Design one half of a long edge member for the 8 m deck of a driverless carrier; 18 are needed a year. It is joined end to end with its other half at the deck's middle, and meets the end member at a square corner, 4,000 mm from there over the outer faces. Safety edges hang under it, 130 mm above the floor, on M6 screws 50 mm in from the outer face, at 380, 1,140, 1,360, 2,120, 2,880 and 3,640 mm from the middle. A bumper's stay takes an M5 screw at 3,809 mm, 31 mm in. The deck's top lies at 450 mm. A stop button with an M22 x 1.5 stem sits in the outer face at 3,960 mm, 255 mm above the floor, with its lead inside. A post lifts the member with up to 16 kN, 3,150 mm from the middle.

The member has to fill the height between edges and deck top, take leads inside and hold threads, so I use a hollow section of S355, 320 x 80 x 8 mm. With both posts lifting, the bending is 16 kN × 0.81 m = 13 kN m, with the lever taken to the end member's middle. On a section modulus of about 400 cm³ that is some 32 MPa, so the threads set the wall rather than the load: 8 mm gives an M6 screw more than its own diameter, and the button's fine thread five turns.

The saw cuts one end square for the butt weld and mitres the other at 45°, 4,000 mm long outside and 3,920 mm inside. The mitre leaves the two tubes open to each other, so the button's lead can turn the corner. The six M6, the M5 and the M22 x 1.5 holes are drilled and tapped from templates once the deck is welded, because welding shifts the member.

The model, in build123d:

```python
"""Left far side. Its origin lies at the deck's middle, in the centre of the section, 290 mm above the floor.
It is drawn along +x, and turned half round about Z into its place on the deck."""

import math
from collections import namedtuple
from build123d import *

PITCH = {3: 0.5, 4: 0.7, 5: 0.8, 6: 1.0, 8: 1.25, 10: 1.5, 12: 1.75, 16: 2.0, 20: 2.5, 24: 3.0}
PANEL_D = 22
PANEL_PITCH = 1.5
ENDS = (-1, 1)
UP = (0, 0, 1)
FAR = (0, 1, 0)
BASE = (Align.CENTER, Align.CENTER, Align.MIN)
DECK_L, DECK_W, DECK_TOP = 8000, 1800, 450
SIDE_W, SIDE_H, SIDE_T = 80, 320, 8  # wall
SIDE_Z = DECK_TOP - SIDE_H / 2
SIDE_Y = (DECK_W - SIDE_W) / 2
INNER_X, INNER_Y = DECK_L / 2 - SIDE_W, DECK_W / 2 - SIDE_W
EDGE_L = 2500
EDGE_SCREW_Y = 850
EDGE_X, EDGE_SCREW_X = (-EDGE_L, 0, EDGE_L), [(k - 1.5) * 760 for k in range(4)]
SCANNER_W = 80
SCANNER_GAP = 2
SCANNER_OFF = SCANNER_W / 2 + SCANNER_GAP
SCANNER_X, SCANNER_Y = INNER_X - SCANNER_OFF, INNER_Y - SCANNER_OFF
STAY_OFF = 80
STAY_SCREW = 16
STAY_X, STAY_Y = SCANNER_X - STAY_OFF, SCANNER_Y + STAY_OFF
STOP_X, STOP_Z = 3960, 255
Bore = namedtuple("Bore", "at way d depth kind pitch", defaults=("plain", None))  # kind: plain, ream, tap, blind tap


def polar(r, degrees):
    return r * math.cos(math.radians(degrees)), r * math.sin(math.radians(degrees))


def circle_of(pcd, count, start=0.0, centre=(0, 0)):
    return [tuple(c + v for c, v in zip(centre, polar(pcd / 2, start + 360 * k / count))) for k in range(count)]


def wall_hole(x, z, d, kind="plain", pitch=None):
    """A hole in the rim's outer wall."""
    return Bore((x, -SIDE_W / 2, z - SIDE_Z), FAR, d, SIDE_T, kind, pitch)


def device_hole(x, z):
    return wall_hole(x, z, PANEL_D, "tap", PANEL_PITCH)


STAY_TOP, STAY_LOW = ((STAY_X + x, STAY_Y + y) for x, y in circle_of(2 * STAY_SCREW, 2, 45))


def in_half(holes, e):
    return [hole for hole in holes if hole.at[0] * e > 0]


FAR_SIDE_HOLES = (  # its outer face looks to -y
    [Bore((x + dx, SIDE_Y - EDGE_SCREW_Y, -SIDE_H / 2), UP, 6, SIDE_T, "tap") for x in EDGE_X for dx in EDGE_SCREW_X]
    + [Bore((e * STAY_TOP[0], SIDE_Y - STAY_TOP[1], -SIDE_H / 2), UP, 5, SIDE_T, "tap") for e in ENDS]
    + [device_hole(e * STOP_X, STOP_Z) for e in ENDS])


def drill(holes):
    """Cuts a list of holes into the part in hand."""
    for d, depth, kind in dict.fromkeys(hole[2:5] for hole in holes):
        with Locations(*[Plane(hole.at, z_dir=hole.way) for hole in holes if hole[2:5] == (d, depth, kind)]):
            Cylinder(d / 2, depth, align=BASE, mode=Mode.SUBTRACT)
            if kind == "blind tap":
                Cylinder((d - PITCH[d]) / 2, depth + 3 * PITCH[d], align=BASE, mode=Mode.SUBTRACT)


def hollow_section(w, h, wall, plane):
    """Cold-formed hollow section of EN 10219."""
    with BuildSketch(plane) as section:
        RectangleRounded(w, h, 2 * wall)
        RectangleRounded(w - 2 * wall, h - 2 * wall, wall, mode=Mode.SUBTRACT)
    return section.sketch


def rim_member(length, holes, ends=ENDS):
    """A member of the deck's rim along X, or one half of it, with mitred ends; its outer face looks to -y."""
    with BuildPart() as member:
        for e in ends:
            extrude(hollow_section(SIDE_W, SIDE_H, SIDE_T, Plane.YZ), e * length / 2)
            split(bisect_by=Plane((e * (length - SIDE_W) / 2, 0, 0), z_dir=(e, 1, 0)), keep=Keep.BOTTOM)
        drill(holes)
    return member.part


holes = FAR_SIDE_HOLES
e = 1

result = rim_member(DECK_L, in_half(holes, e), [e])
```
